The shaker's crank is driven by a flat belt, and the motor still needs its pulley. The motor gives 50 W at 3,200 rpm, so 50 / 335 = 0.15 N·m, and runs day and night in a dry space. Its 6 mm shaft points down; a flat, 2.5 mm from the axis, covers the last 20 mm.

Heights count upwards from the shaft's free end. The belt's middle runs at 2 mm. The motor's mounting plate begins at 21 mm, and a hatch closes the space 10 mm below the end. From 11 to 21 mm the pulley turns in an opening 44 mm wide, through which it is lowered, already on the motor.

The belt is 7 mm wide and 1 mm thick. The crank's pulley has a crowned 140 mm track, which centres the belt. The crank must reach 550 rpm without the motor exceeding its rated speed. We build 400 a year.

The speed sets the track's diameter. With a 1 mm belt, 25 mm gives (140 + 1) / (25 + 1) = 5.4, so the crank can reach 590 rpm. A 23 mm track would give 5.9 and only 545 rpm.

I turn the pulley from aluminium bar, with track and bore in one chucking so that they run true to each other. The track is plain, since the large pulley centres the belt. It is 8 mm wide, 0.5 mm more than the belt on each side. The 29 mm flanges stand 1 mm above the belt and keep a slack one on.

The shaft ends only 2 mm past the belt's middle, so the hub goes on the motor's side. It is 18 mm across and 10 mm long, and ends 3.5 mm short of the mounting plate. An M4 set screw goes through its 6 mm wall onto the flat, where the belt does not cover it.

CAD program (build123d, mm):

```python
"""Motor pulley; z = 0 is its lower end, 3.5 mm below the shaft's free end."""

from build123d import *

PULLEY_W = 11
PINION_D = 25
FLANGE_D = 29
FLANGE_T = 1.5
HUB_D = 18
HUB_H = 10
MOTOR_SHAFT = 6
UP = (0, 0, 1)
RIGHT = (1, 0, 0)
STANDING = (Align.CENTER, Align.CENTER, Align.MIN)


def on(point, way=UP):
    """A place at point whose z axis points along way."""
    return Location(Plane(point, z_dir=way))


def drill(points, d, depth, way=UP):
    """Holes in the part being built, from each point along way."""
    with Locations(*[on(p, way) for p in points]):
        Cylinder(d / 2, depth, align=STANDING, mode=Mode.SUBTRACT)


def turned(*points):
    """A solid of revolution about z from its (radius, z) outline."""
    with BuildPart() as piece:
        with BuildSketch(Plane.XZ):
            Polygon(*points, align=None)
        revolve(axis=Axis.Z)
    return piece.part.solid()


r, f, b, top = PINION_D / 2, FLANGE_D / 2, MOTOR_SHAFT / 2, PULLEY_W + HUB_H
with BuildPart() as pulley:
    add(turned((b, 0), (f, 0), (f, FLANGE_T), (r, FLANGE_T), (r, PULLEY_W - FLANGE_T), (f, PULLEY_W - FLANGE_T), (f, PULLEY_W),
               (HUB_D / 2, PULLEY_W), (HUB_D / 2, top), (b, top)))
    drill([(0, 0, top - HUB_H / 2)], 4, HUB_D, RIGHT)

result = pulley.part
```
